Background: a machine's bridge rests on two upright plates, 15 mm thick. When its head starts or stops, the bridge pushes sideways and tries to open the corner between upright and bridge. One bracket in each corner must keep it square.

Requirements, measured from the inner corner:

- The bridge's underside is a 12 mm plate with 5.5 mm holes 33 and 63 mm from the upright, for M5 × 20 screws from above.
- The upright has 5.5 mm holes 35 and 68 mm below the bridge, for M5 × 25 screws from outside.
- All four holes lie in one plane, 9 mm behind the back of the bridge's beam. A sheet cover lies under the beam, as far as its back, and must stay clear.
- Moment at the corner: 9 N m, in both directions, at every start and stop.
- The same item must fit left and right.
- 600 a year.

The moment has to pass from one face to the other with little bending, so the bracket is a solid L milled from 6061-T6, 75 mm along the bridge and 80 mm down the upright.

The outermost screws work hardest. With forces growing with distance from the corner, the lower one takes 9,000 × 68 / (35² + 68²) = 105 N, which is little for M5. The leg is 14 mm thick. At the upper screw hole it bends under 105 N × 33 mm, and an 11 × 14 mm section there sees less than 10 MPa. Stiffness matters more than strength, so a 20 mm radius fills the inside corner.

The arm under the bridge is 20 mm thick, to hold blind M5 threads 10 mm deep. A width of 16 mm, centred on the screws, leaves 1 mm to the cover. The bracket is symmetrical about that plane, so turning it round makes the other hand.

The model, in FreeCAD:

```python
"""Gusset."""

import FreeCAD as App
import Part
from FreeCAD import Vector

UP = Vector(0, 0, 1)
LEFT = Vector(-1, 0, 0)

PITCH = {3: 0.5, 4: 0.7, 5: 0.8, 6: 1, 8: 1.25}
DRILL_POINT = 0.3  # height of a 118 degree point, in diameters
GUSSET = (75, 80)
GUSSET_ARMS = (20, 14)
GUSSET_T = 16
GUSSET_R = 20
GUSSET_TOP_SCREWS, GUSSET_SIDE_SCREWS = (33, 63), (-35, -68)


def holes(places, face, d, depth):
    return [Part.makeCylinder(d / 2, depth, p, -face) for p in places]


def cones(places, face, d, depth, under=0):
    return [Part.makeCone(d / 2, 0, depth, p - face * under, -face) for p in places]


def tapped(places, face, m, depth):
    """Blind threads, drilled three pitches deeper."""
    core, drilled = round(m - PITCH[m], 1), depth + 3 * PITCH[m]
    return (
        holes(places, face, m, depth)
        + holes(places, face, core, drilled)
        + cones(places, face, core, DRILL_POINT * core, drilled)
    )


def corner_edges(shape, corners):
    """Edges along y at the given x, z corners."""
    middles = [Vector(x, 0, z) for x, z in corners]
    return [e for e in shape.Edges if any((e.CenterOfMass - m).Length < 1e-4 for m in middles)]


(width, height), (arm, leg) = GUSSET, GUSSET_ARMS
outline = [(0, 0), (0, -height), (leg, -height), (leg, -arm), (width, -arm), (width, 0), (0, 0)]
profile = Part.Face(Part.makePolygon([Vector(x, -GUSSET_T / 2, z) for x, z in outline]))
gusset = profile.extrude(Vector(0, GUSSET_T, 0))
gusset = gusset.makeFillet(GUSSET_R, corner_edges(gusset, [(leg, -arm)]))
gusset = gusset.makeFillet(3, corner_edges(gusset, [(leg, -height), (width, -arm)]))

top_screws = [Vector(x, 0, 0) for x in GUSSET_TOP_SCREWS]
side_screws = [Vector(0, 0, z) for z in GUSSET_SIDE_SCREWS]
for tool in tapped(top_screws, UP, 5, 10) + holes(side_screws, LEFT, 5, 2 * leg):
    gusset = gusset.cut(tool)

result = gusset.removeSplitter()
Part.show(result)
```
